- This gear drives a toy robot's arms and is one half of their overload clutch. Held arms must make it slip at about 13 N mm.
- Axis: a fixed 2 mm steel pin along x.
- Driver: 12 teeth, module 0.5, at 11 mm centres. It covers x = 5.8 and upward in one position, 1.0 to 8.1 in the other. The speed falls 32 to 12.
- Clutch partner: a disc 12.4 mm across with its face at x = 6.1. Six ridges stand 0.45 mm proud toward -x, 1.1 mm wide at the foot, from 4.1 to 5.9 mm radius.
- Spring: 3.2 mm across, standing on a frame wall at x = 1.0. It gives 2.1 N at a length of 4.0 mm.
- Another wheel passes at x = 7.2.
- Yearly need: 100,000.

The ratio gives 32 teeth. They span x = 4.6 to 7.0, which leaves 0.2 mm to the passing wheel.

The clutch is sunk into the gear to save length. A recess of 12.8 mm takes the partner's disc, and six sloping grooves in its floor take the ridges. Nearly 1 mm of rim remains under the tooth roots. With flanks of about 39° and some friction, the slip torque is 2.2 N × 5 mm × 1.2 = 13 N mm.

That holds only if the ridges seat. This gear and its partner, each with 0.15 mm of play on the pin, can stand 0.15 mm off centre; in grooves exactly as long as the ridges, a ridge would then land on the end of its groove, and the clutch would slip far too early. The grooves are therefore 0.2 mm longer than the ridges at each end, and run from 3.9 to 6.1 mm radius.

When it slips, the gear itself slides back 0.45 mm. Its hub therefore ends at x = 1.7, 0.7 mm from the wall. The spring stands in a pocket in the hub whose floor is at x = 5, which gives it its 4.0 mm. The 2.15 mm bore runs on the pin.

Acetal suits both the teeth and the ratcheting grooves. The mould's gate sits in a 0.6 mm deep notch in the hub's end, so its stub can't reach the wall.

The part in build123d (millimetres):

```python
"""Red arm gear. The spring in its hub presses it on the clutch pinion's dogs; when the arms are held it slides back and ratchets."""

import math
from build123d import *

DRAFT = 0.8
SHAFT = 2.0
RUNNING = SHAFT + 0.15  # the shafts run greased in moulded holes
PLAY, LEAD_IN = 0.2, 0.3
MODULE, PRESSURE_ANGLE, BACKLASH = 0.5, 20, 0.12
RED_TEETH = 32
RED_X = (1.7, 4.6, 7.0, 9.4)  # hub, wheel, clutch pinion
CLUTCH_D, CLUTCH_FACE, CLUTCH_DOGS, CLUTCH_DOG, CLUTCH_DOG_R = 12.4, 6.1, 6, (1.1, 0.45), (4.1, 5.9)  # dog: width, height
CLUTCH_HUB, CLUTCH_SEAT = 5.4, 5
GATE_NOTCH = (1.6, 0.6)  # width, depth; it sinks the gate's stub below the hub's end, which slides toward the frame
CLUTCH_SPRING = (3.2, 0.3, 5, 7.2)  # 2.1 N, and 2.4 N over the dogs


def polar(radius, degrees, about=(0, 0)):
    return about[0] + radius * math.cos(math.radians(degrees)), about[1] + radius * math.sin(math.radians(degrees))


def spot(axis, level, u, v):
    return Vector(*{"X": (level, u, v), "Y": (u, level, v), "Z": (u, v, level)}[axis])


def rectangle(u0, u1, v0, v1, radius=0):
    return [(u0, v0, radius), (u1, v0, radius), (u1, v1, radius), (u0, v1, radius)]


def centred(width, height, at=(0, 0), radius=0):
    return rectangle(at[0] - width / 2, at[0] + width / 2, at[1] - height / 2, at[1] + height / 2, radius)


def contour(corners, axis, level, inset=0.0):
    """A closed wire through the corners, with their radii, moved inward by inset."""
    points = [Vector(c[0], c[1]) for c in corners]
    sense = math.copysign(1, sum(a.cross(b).Z for a, b in zip(points, points[1:] + points[:1])))
    bends = []
    for k, point in enumerate(points):
        before, after = (point - points[k - 1]).normalized(), (points[(k + 1) % len(points)] - point).normalized()
        turn = math.atan2(before.cross(after).Z, before.dot(after))
        point += Vector(0, 0, sense).cross(before + after) * (inset / (1 + before.dot(after)))
        radius = max(corners[k][2] - inset * math.copysign(1, turn * sense), 0.2) if corners[k][2:] and corners[k][2] else 0
        reach, bulge = radius * math.tan(abs(turn) / 2), radius / math.cos(turn / 2) - radius
        bend = (point - before * reach, point + (after - before).normalized() * bulge, point + after * reach) if radius else (point,)
        bends.append([spot(axis, level, p.X, p.Y) for p in bend])
    edges = []
    for bend, following in zip(bends, bends[1:] + bends[:1]):
        if len(bend) == 3:
            edges.append(Edge.make_three_point_arc(*bend))
        if (following[0] - bend[-1]).length > 1e-6:
            edges.append(Edge.make_line(bend[-1], following[0]))
    return Wire(edges)


def prism(corners, axis, start, end, draft=0.0, widest=None):
    """An outline extruded along an axis. With draft it narrows from start, or both ways from widest."""
    if not draft:
        return Solid.extrude(Face(contour(corners, axis, start)), spot(axis, end - start, 0, 0))
    levels = (start, end) if widest is None else (start, widest, end)
    slope = math.tan(math.radians(draft))
    return Solid.make_loft([contour(corners, axis, level, abs(level - levels[-2]) * slope) for level in levels], ruled=True)


def round_bar(diameter, axis, start, end, at=(0, 0), draft=0.0):
    """A cylinder along an axis; with draft it narrows toward its end."""
    plane, length = Plane(spot(axis, start, *at), z_dir=spot(axis, end - start, 0, 0)), abs(end - start)
    if not draft:
        return Solid.make_cylinder(diameter / 2, length, plane)
    return Solid.make_cone(diameter / 2, diameter / 2 - length * math.tan(math.radians(draft)), length, plane)


def turned(corners, axis, at=(0, 0)):
    """A half section (radius, level) revolved about an axis."""
    line = Axis(spot(axis, 0, *at), spot(axis, 1, 0, 0))
    plane = Plane(line.position, x_dir=spot(axis, 0, 1, 0), z_dir=spot(axis, 0, 1, 0).cross(line.direction))
    return Solid.revolve(Face(plane * contour(corners, "Z", 0)), 360, line)


def bore(diameter, mouth, end, at=(0, 0)):
    """A hole along X with a lead-in where its shaft enters."""
    step = math.copysign(LEAD_IN, end - mouth)
    return turned([(0, mouth), (diameter / 2 + LEAD_IN, mouth), (diameter / 2, mouth + step), (diameter / 2, end), (0, end)], "X", at)


def teeth(count, start, end, internal=False, shift=0):
    """An involute spur gear about X with a tooth at +Y; internal: the room inside a ring gear, with a gap at +Y."""
    pitch = MODULE * count / 2
    base = pitch * math.cos(math.radians(PRESSURE_ANGLE))
    root, tip = (pitch - 0.8 * MODULE, pitch + 1.25 * MODULE) if internal else (pitch - 1.25 * MODULE + shift, pitch + MODULE + shift / 3)
    thick = (math.pi * MODULE + (BACKLASH if internal else -BACKLASH)) / 2 + 2 * shift * math.tan(math.radians(PRESSURE_ANGLE))

    def involute(radius):
        angle = math.acos(min(base / radius, 1))
        return math.tan(angle) - angle

    def point(radius, tooth, side):
        half = math.degrees(thick / (2 * pitch) + involute(pitch) - involute(radius))
        return spot("X", start, *polar(radius, 360 * tooth / count + side * half))

    foot = base if base > root + 0.2 else root
    edges = []
    for k in range(count):
        for side in (-1, 1):
            edges.append(Edge.make_three_point_arc(*(point(r, k, side) for r in (foot, pitch, tip))))
            if foot > root:
                edges.append(Edge.make_line(point(root, k, side), point(foot, k, side)))
        edges += [Edge.make_line(point(tip, k, -1), point(tip, k, 1)), Edge.make_line(point(root, k, 1), point(root, k + 1, -1))]
    return Solid.extrude(Face(Wire(edges)), Vector(end - start, 0, 0))


def cut(*solids):
    add(list(solids), mode=Mode.SUBTRACT)


def clutch_dogs(play=0.0):
    """Radial ridges with sloping flanks: proud on the clutch pinion, sunk in the red arm gear, where play lengthens them at each end."""
    width, height = CLUTCH_DOG
    dog = prism([(CLUTCH_FACE, -width / 2), (CLUTCH_FACE - height, 0), (CLUTCH_FACE, width / 2)], "Y", CLUTCH_DOG_R[0] - play, CLUTCH_DOG_R[1] + play)
    return [Rot(360 * k / CLUTCH_DOGS, 0, 0) * dog for k in range(CLUTCH_DOGS)]


hub, inner, outer, _ = RED_X
with BuildPart() as gear:
    add(round_bar(CLUTCH_HUB, "X", inner, hub, draft=DRAFT))
    add(teeth(RED_TEETH, inner, outer))
    cut(round_bar(CLUTCH_D + 2 * PLAY, "X", CLUTCH_FACE, outer), *clutch_dogs(PLAY))  # the ridges seat even when the two parts stand off centre
    cut(round_bar(CLUTCH_SPRING[0] + PLAY, "X", CLUTCH_SEAT, hub, draft=-DRAFT), bore(RUNNING, CLUTCH_FACE, CLUTCH_SEAT))
    cut(prism(centred(CLUTCH_HUB / 2, GATE_NOTCH[0], (CLUTCH_HUB / 2, 0)), "X", hub, hub + GATE_NOTCH[1]))

result = gear.part
```
